Fourteen of these bearings sit in each felling head, in cylinder eyes, timing links and finger hinges, which makes 2,100 a year. Each turns slowly, through less than 100°, on a hardened pin of 49.75 mm and is held in a 60 mm bore; the cylinder eyes are 60 mm wide and the links 40 mm thick, both in clevises 62 mm apart and with a grease passage in the middle of their width. Each finger hinge holds two bushes in one hub, between plates 130 mm apart, with its grease passage between the bushes. The highest load is 160 kN at the pump's 250 bar, and briefly 220 kN when stems force the arms back until the cylinders' holding valves relieve at 330 bar, with sawdust and water about and grease as the only lubricant.

Slow swinging under high load, with grease and dirt, suits phosphor bronze on a hardened pin. It is turned from cast bronze tube, so little metal is bored away, which counts at 2,100 a year.

At 60 mm long the bush fills the eye's width and leaves 1 mm on each side in the clevis. A link backs only 40 mm of it, so the pressure there is 160,000 / (50 × 40) = 80 MPa. The brief peak gives 220,000 / (50 × 40) = 110 MPa, still under the 150 MPa or so at which cast phosphor bronze yields.

The bore is turned to 50 mm. Pressing the bush in closes it by about 0.08 mm, which leaves about 0.17 mm over the pin for grease and slight misalignment. The outside is 60.09 mm, so it presses into its 60 mm bore and stays there without a screw or collar. The wall is 5 mm.

One 5 mm hole at mid-length meets the grease passage of an eye or a link; in a finger hinge the grease comes in at the bush's inner end. All four edges are broken by 1 mm, to start the press fit and to let the pin in.

CAD program (FreeCAD, mm):

```python
"""Eye bush."""

import FreeCAD as App
import Part
from FreeCAD import Vector

lead_in = 1
pin_d = 50
press = 0.09
eye_width = 60
eye_bush_d = 60
grease_d = 5


def sleeve(inner_d, outer_d, length, edge=lead_in):
    """A plain ring with its four edges broken."""
    ring = Part.makeCylinder(outer_d / 2, length).cut(Part.makeCylinder(inner_d / 2, length))
    rims = [e for e in ring.Edges if isinstance(e.Curve, Part.Circle)]
    return ring.makeChamfer(edge, rims)


def bore_at(start, way, d, depth):
    """A blind hole that ends in the drill's point."""
    shank = Part.makeCylinder(d / 2, depth, start, way)
    point = Part.makeCone(d / 2, 0, 0.3 * d, start + way * depth, way)
    return shank.fuse(point)


piece = sleeve(pin_d, eye_bush_d + press, eye_width)
piece = piece.cut(bore_at(Vector(-eye_bush_d / 2 - 1, 0, eye_width / 2), Vector(1, 0, 0), grease_d, 8))

result = piece
Part.show(result)
```
